- A welding fixture locates a tube frame lengthwise between an end stop and a hand screw. This part carries one such end plate out from the nearest post.
- Datum: the post's side face, and the underside of the work at height 0. The post's top is also at 0.
- The end plate is 30 mm wide and 12 mm thick and covers heights from -48 to +22 mm. Its near face stands 165 mm from the post.
- Posts are 40 or 60 mm wide on that face. On the wide one, the plate's centre line lies 15 mm off the middle.
- The screw's force, about 1 kN, acts on the plate at height +10 mm and pulls it away from the post.
- The work passes above, so stay at least 3 mm below it.
- Welding heat and spatter. 600 a year.

The part bridges a gap of 165 mm and takes a pull that acts above it. A length of 30 x 20 mm flat bar in S235, sawn square at both ends, does this. It needs no holes, and both ends can be welded straight to their neighbours.

The bar lies flat with its top 5 mm below the work. Its middle is then 25 mm below the line of force, and 1 kN bends it with 25 N m. The section modulus is 30 x 20² / 6 = 2,000 mm³, so bending gives 12.5 MPa and the pull adds 1.7. Stiffness matters more: the end tilts by 0.001 rad, which moves the contact point by about 0.03 mm. That is the bar alone. The 40 mm post is a free-standing tube with 4 mm walls, 675 mm high, and 1 kN at the work bends it by about 4.6 mm. Before the fixture is built, a rail welded along the posts' sides, 100 mm below the work, must tie it to the post that takes the screw; it then gives about 0.1 mm.

The width equals that of the end plate. On the wide post the bar's edge comes flush with the post's side.

The part in CadQuery (millimetres):

```python
"""Outrigger: x from the post's side face, z from the bar's underside, which lies 25 mm below the work."""

import cadquery as cq

OUTRIGGER = (165, 30, 20)

result = cq.Workplane("XY").box(*OUTRIGGER, centered=(False, True, False))
```
